Watch parts with a flat rim up to 1.2 mm thick are held between two slim fingers, one on each jaw of a gripper, and 600 fingers are needed a year. Each finger sits in a 3 mm reamed hole, 6.5 mm deep, in the end of a steel strip; a 2.5 mm cross hole, centred on the bottom of that hole, lets a worn finger be driven out. From the strip's end as datum, a plate that the rim rests against lies 6.5 mm further down. The fingers' axes are 50 mm apart when closed and 54 mm when open, and rims measure 48.5 to 50.5 mm. The grip is about 20 N, and 51 N at most. The part must not slip down when the arm swings, and the finger should ease it into place.

To stop the part slipping, the finger hooks under the rim and does not rely on friction. A notch 0.6 mm deep and 1.8 mm high faces inwards, and its lower edge lies 1.5 mm below the plate, so a 1.2 mm rim fits between them.

Closed, the notch floors are 48.2 mm apart, so the smallest rim is still squeezed. Open, the lips stand 51 mm apart and the largest rim passes.

The pin is turned from 420 stainless steel, hardened against wear and ground. At 3.02 mm it presses into the reamed hole. It sits 6 mm deep, because the cross hole only begins 6.5 - 1.25 = 5.25 mm from the strip's end: a drift put through it would miss a finger 5 mm deep by 0.25 mm. At 6 mm, a tapered drift starts the finger by 0.75 mm, and it is pulled out by its free end in a vice.

It stands out by 10 mm. The last 1.7 mm tapers to 1 mm, which leads a slightly offset rim inwards. At 51 N the bending stress by the strip is 51 × 7.1 / 2.65 = 137 MPa, low for hardened steel.

CAD program (CadQuery, mm):

```python
"""Finger, tip down. z counts from the pitch axis of the robot's wrist, so the strip's end lies at -181.5; +y faces the other finger."""

import cadquery as cq

PITCH_HEIGHT = 191.5  # pitch axis over the finger tips
PRESS = 0.02
STRIP_LOW = -181.5
FINGER_D, FINGER_SEAT, FINGER_TIP, FINGER_POINT, FINGER_TIP_D = 3, 6, -PITCH_HEIGHT, 1.7, 1  # the seat reaches 0.75 into the strip's cross hole, for a drift
CATCH_LOW, CATCH_W, CATCH_DEPTH = -189.5, 1.8, 0.6  # a notch on each finger's inner side catches under the part's rim

FINGER_PRESS_D, CATCH_FLOOR = FINGER_D + PRESS, FINGER_D / 2 - CATCH_DEPTH

finger = (
    cq.Workplane("XZ")
    .moveTo(0, FINGER_TIP)
    .lineTo(FINGER_TIP_D / 2, FINGER_TIP)
    .lineTo(FINGER_PRESS_D / 2, FINGER_TIP + FINGER_POINT)
    .lineTo(FINGER_PRESS_D / 2, STRIP_LOW + FINGER_SEAT)
    .lineTo(0, STRIP_LOW + FINGER_SEAT)
    .close()
    .revolve(360, (0, 0), (0, 1))
    .faces(">Z")
    .edges()
    .chamfer(0.3)
)

catch = (
    cq.Workplane("XY", origin=(0, CATCH_FLOOR + FINGER_D / 2, CATCH_LOW))
    .box(FINGER_D, FINGER_D, CATCH_W, centered=(True, True, False))
)

result = finger.cut(catch)
```
